Robot joints need a removable cover over their electronics. This one closes the two largest joints of a palletising arm.

- Datum: the joint's axis and its output plane. The housing's rim crosses the axis at height 190.9 and slopes 14°, high toward 0°.
- The housing is about Ø198 at its rim, narrowing upward by 1° a side.
- A 3 mm sponge gasket lies on the rim and must be squeezed to 2 mm, however hard the screws are tightened.
- Three lugs, 90 mm from the axis at 60°, 180° and 300°, have Ø10 seats 2 mm below the rim and M4 threads 9.5 deep. Screws are M4 × 16 with 0.8 mm nylon sealing washers.
- Clips on the circuit board stand up to height 217, and the motor's leads rise to about 223.
- IP65, 0 to 50 °C, and knocks from cartons.
- Service staff open it with a hex key.
- 2,000 a year.

The gasket's squeeze must not depend on the fitter, so three feet stand on the housing's lugs and fix the gap at 2 mm. They also take knocks straight into the casting. Feet of plastic alone wouldn't hold the gap however hard the screws are tightened: at 3 N m, an easy pull on a hex key, an M4 screw presses with about 3.75 kN on the 42 mm² of a foot with a Ø4.5 hole. That is 89 MPa, and PC-ABS yields at about 55. So each foot has a Ø7 hole for a bonded sleeve of zinc-plated steel, Ø6.9 and 8 mm long with a Ø4.5 bore, which carries the screw's force to the lug. Its end of 21.5 mm² presses with 174 MPa, under the 200 or so at which the cast aluminium lug yields. A hard pull still gets there, at about 3.4 N m, and would start to sink the sleeve into the lug. So the gap isn't yet safe however hard the screws are tightened, and the service instructions must set 2 N m, which presses with 116 MPa. The screw's head is only Ø7 and wouldn't reach the plastic, so the sleeve has a Ø9 collar, 1 mm thick, sunk flush into the notch's floor. The collar holds the cap down even if the bond fails, but the bond is also a seal. The nylon washer covers only the collar, so the adhesive must fill the gap all round the sleeve, or water runs from the notch into the electronics.

Injection moulding in PC-ABS pays at 2,000 a year and gives a tough, light shell with a 2.5 mm wall. The mould parts on the slanted rim, and the sides have 1° of draft, which continues the housing's line. The crown rises to 235.3 mm, which clears the clips and leads.

The screws lie in three notches open to the side, within reach of a straight key. Each clamps its 8 mm sleeve, which leaves 7.2 mm of screw for the thread. A 2.1 mm wall round each notch keeps the electronics' space closed.

A bead, 2 mm proud, runs round the rim and laps 1.5 mm over the housing with 0.5 mm of play. It shields the sponge from a direct water jet and stiffens the edge.

CAD program (build123d, mm):

```python
"""Shoulder cap."""

from math import acos, cos, hypot, radians, sin, tan
from types import SimpleNamespace as Sizes
from build123d import *

SLEEVE_D, COLLAR_D, COLLAR_T = 7, 9.2, 1  # hole and recess for the steel sleeve that carries a screw's force to the lug
LEAD_IN = 0.5
WASHER = {3: (3.2, 7, 0.5), 4: (4.3, 9, 0.8)}
SLIDE_RING_T = 1.5
GASKET_GAP = 2
LARGE = Sizes(name="Large", r=98, rim=82, neck=76, bore=71, throat=66, web=7, tip=1.8, lip=4.5, half=11.5, screw=6, grip=22, length=35, floor=1)
MAIN = Sizes(name="Main", shaft=22.5, hollow=18.5, liner=16, liner_wall=2.5, journal=15, bearing="6809", bearing_r=29, seal=27.5, stator=50, rotor=32, winding=8,
             sleeve=58, post_r=54, post=4, post_h=25, post_tap=9, board_screw=10, flat=1, brake_h=21, board=62, brake_amps=0.4, bus_pins=3, bundle=6)
BEARING_W = 7
SPRING_H = 1
OUTPUT_SEAL_W = 5
SPIGOT_H = 2
SKIRT_T = 2
BRAKE_PLATE = 3
RIDE_HEIGHT = 0.3
POST_ANGLES = (60, 180, 300)
SWELL = 2.5
CAP_WALL = 2.5
CAP_DRAFT = 1
CAP_BEAD = 2
CAP_BEAD_H = 2
CAP_LAP = 1.5
CAP_PLAY = 0.5
CAP_GRIP = 8
NOTCH_WALL = 2.1
LUG_DROP = 2


def joint(**given):
    """A joint's sizes, with the levels at which its parts stack up."""
    s = Sizes(**given)
    s.r = s.out.r
    s.race_z = s.flange_h + s.spline_h
    s.rim_z = s.race_z + s.race_h + 1
    s.gear_z = s.rim_z + s.rim_t
    s.ledge_z = s.gear_z + s.plate_t
    s.seat_z = s.ledge_z + s.ledge_t
    s.front_z = s.flange_h + SPIGOT_H - BEARING_W - LEAD_IN
    s.rear_z = s.gear_z - SPIGOT_H - SPRING_H - BEARING_W
    s.seal_z = s.flange_h - OUTPUT_SEAL_W - 1
    s.reader_z = s.race_z - 1 - RIDE_HEIGHT
    s.stack_z = s.ledge_z + 2 + s.kit.winding
    s.brake_z = s.stack_z + s.stack + s.kit.winding + 3
    s.board_z = s.brake_z + BRAKE_PLATE + s.kit.post_h
    s.end_z = s.out.half + SLIDE_RING_T
    s.lug_r = s.r - 2 * s.kit.post
    s.liner_z = s.out.lip + 1.5
    s.liner_l = s.board_z + 4 - s.liner_z
    s.top_z = s.height + s.crown
    s.pitch_r = s.flex_r + s.flex_t
    s.pilot_r = s.flex_r + 2.5
    s.rim_r = s.bolt_r - s.bolt - 1
    s.ledge_r = s.bolt_r - s.bolt - 1
    s.reader_r = s.gear_r - SKIRT_T - 3
    return s


SHOULDER = joint(name="Shoulder", out=LARGE, kit=MAIN, height=113.3, reach=116, crown=122, slant=14, edge=22, dome=5, wall=5.5,
                 gear=40, gear_r=85, bolt_r=79, bolt=6, bolts=12, bolt_l=35, spline_r=67.5, out_r=61, out_screw=6, out_l=45, flex_r=51, flex_t=0.6, roller=5,
                 flange_h=20, spline_h=17, race_h=29, rim_t=4, plate_t=8, ledge_t=10, stack=56, rated=484, peak=738, speed=120, amps=24)
RIM_RISE = 4


def polar(r, angle):
    return r * cos(radians(angle)), r * sin(radians(angle))


def traced(outline):
    """A closed outline of (x, y) or (x, y, corner) as (x, y, radius of the arc that ends there, + if it turns left). A corner over 0 is a chamfer, under 0 a radius."""
    nodes = []
    for before, here, after in zip(outline[-1:] + outline[:-1], outline, outline[1:] + outline[:1]):
        p = Vector(*here[:2])
        if len(here) == 2:
            nodes.append((p.X, p.Y, 0))
            continue
        back, on = (Vector(*before[:2]) - p).normalized(), (Vector(*after[:2]) - p).normalized()
        radius = max(-here[2], 0)
        leg = radius / tan(acos(back.dot(on)) / 2) if radius else here[2]
        a, b = p + back * leg, p + on * leg
        nodes += [(a.X, a.Y, 0), (b.X, b.Y, radius if on.cross(back).Z > 0 else -radius)]
    return nodes


def drawn(outline, plane=Plane.XZ):
    """The sketch of an outline; on XZ it is the half section of a round piece."""
    nodes = traced(outline)
    with BuildSketch(plane) as sketch:
        with BuildLine():
            for a, b in zip(nodes[-1:] + nodes[:-1], nodes):
                if b[2]:
                    RadiusArc(a[:2], b[:2], -b[2])
                elif hypot(a[0] - b[0], a[1] - b[1]) > 1e-6:
                    Line(a[:2], b[:2])
        make_face()
    return sketch.sketch


UP = (Align.CENTER, Align.CENTER, Align.MIN)
CUT = Mode.SUBTRACT


def lid_plane(s):
    """The slanted rim: high toward 0°, low toward 180°."""
    a = radians(s.slant)
    return Plane(origin=(0, 0, s.height + s.r + RIM_RISE - s.r * tan(a)), x_dir=(cos(a), 0, sin(a)), z_dir=(-sin(a), 0, cos(a)))


def skin_r(s, z):
    return s.r + SWELL - (z - s.height) * tan(radians(CAP_DRAFT))


def barrel(s, inset, low):
    """Half section of the skin that housing and cap share, or of the room inside it."""
    shoulder_z = s.top_z - s.dome - inset
    return drawn([(0, low), (s.r - inset - SWELL * (s.out.half - low) / (s.height - s.out.half), low), (s.r + SWELL - inset, s.height, -6 * s.r),
                  (skin_r(s, shoulder_z) - inset, shoulder_z, inset - s.edge), (s.r / 3, s.top_z - inset, -4 * s.r), (0, s.top_z - inset)], Plane.XZ.rotated((0, 0, 180)))


def lug_frames(s):
    """The seat of each of the cap's feet, with x outward."""
    return [Rot(0, 0, angle) * Pos(s.lug_r, 0, round(lid_plane(s).origin.Z + polar(s.lug_r, angle)[0] * tan(radians(s.slant)) - LUG_DROP, 1)) for angle in POST_ANGLES]


def lug_seat(s):
    return 2 * s.kit.post + 2


def keyhole(r, reach, z):
    """Round at the origin, and straight from there along +x."""
    with BuildSketch(Plane.XY.offset(z)) as sketch:
        Circle(r)
        Rectangle(reach, 2 * r, align=(Align.MIN, Align.CENTER))
    return sketch.sketch


def cap_notches(s, wall=0):
    """The notches that the cap's screws lie in; with wall, the plastic round them."""
    r, low = WASHER[s.kit.post][1] / 2 + 0.3 + wall, CAP_GRIP - CAP_WALL * bool(wall)
    with BuildPart() as notch:
        loft([keyhole(r + rise * tan(radians(CAP_DRAFT)), s.r / 3, low + rise) for rise in (0, s.r)], ruled=True)
        if not wall:
            Cylinder(SLEEVE_D / 2, low, align=UP)
            with Locations((0, 0, low - COLLAR_T)):
                Cylinder(COLLAR_D / 2, 2 * COLLAR_T, align=UP)
    return [frame * notch.part for frame in lug_frames(s)]


def cap_feet(s):
    """They hold the steel sleeves, which stand on the housing's lugs and so set the gasket's squeeze."""
    with BuildPart() as foot:
        Cone(lug_seat(s) / 2 - 0.7, lug_seat(s) / 2 - 0.5, CAP_GRIP - 1, align=UP)
    return [frame * foot.part for frame in lug_frames(s)]


def cap_bodies(s):
    """The cap's outside with the bead on its rim, and the room under it with the rebate for the housing, both running on below the rim."""
    with BuildPart() as outside:
        revolve(barrel(s, -CAP_BEAD, s.out.half - 1), Axis.Z)
        split(bisect_by=lid_plane(s).offset(GASKET_GAP + CAP_BEAD_H), keep=Keep.BOTTOM)
        revolve(barrel(s, 0, s.out.half), Axis.Z)
    with BuildPart() as rebate:
        revolve(barrel(s, -CAP_PLAY, -1), Axis.Z)
        split(bisect_by=lid_plane(s).offset(GASKET_GAP), keep=Keep.BOTTOM)
    with BuildPart() as room:
        revolve(barrel(s, CAP_WALL, 0), Axis.Z)
        add(cap_notches(s, NOTCH_WALL), mode=CUT)
        add(rebate.part)
    return outside.part, room.part


s = SHOULDER

outside, room = cap_bodies(s)
with BuildPart() as cap:
    add(outside)
    add(room, mode=CUT)
    split(bisect_by=lid_plane(s).offset(-CAP_LAP))
    add(cap_feet(s))
    add(cap_notches(s), mode=CUT)

result = cap.part
```
